A cassette lift has a base plate 180 mm wide and 220 deep, and a belt drive hangs 13.3 mm below it, right over one of the two frame tubes that carry the lift. Two spacers hold the base up, one along its front edge and one along its back edge. To bring the lift to its working height, the plate's underside must be 31.75 above the tubes. The tubes' centres are 100 apart, and M6 screws pass from the base through the spacer into each. Screw lines lie 100 from the plate's middle, front and back, and the drive reaches to 79. The lift weighs 5 kg, and someone may lean on it with 100 N. The yearly need is 320, for a cleanroom.

A plain bar across both tubes does the whole job. It is 31.75 high, which leaves 18 under the belt drive for fitting the belt. At 19.05 wide and centred on the screw line, it ends half a millimetre inside the plate's edge and stays 11 clear of the drive.

The length is 180, as wide as the base, so the plate rests on it from side to side. Two 6.6 holes, 100 apart, let the M6 screws through; 6 mm of metal remains beside each. The load only presses the bar on the tubes, with stresses close to nothing.

Both height and width are stock sizes of 6061 flat bar, so the pieces are sawn to length and drilled in a jig, and no face needs milling. Nickel plating gives a hard surface that sheds no particles and can be wiped.

The model, in FreeCAD:

```python
"""Indexer foot."""

import FreeCAD as App
import Part
from FreeCAD import Vector

CLEAR = {3: 3.4, 4: 4.5, 5: 5.5, 6: 6.6, 8: 9}
INDEXER_BOLTS = (-50, 50)
FOOT_H, FOOT_W, INDEXER_BASE = 31.75, 19.05, (180, 220)

foot = Part.makeBox(INDEXER_BASE[0], FOOT_W, FOOT_H, Vector(-INDEXER_BASE[0] / 2, -FOOT_W / 2, 0))
holes = [Part.makeCylinder(CLEAR[6] / 2, FOOT_H, Vector(x, 0, 0)) for x in INDEXER_BOLTS]

result = foot.cut(holes)
Part.show(result)
```
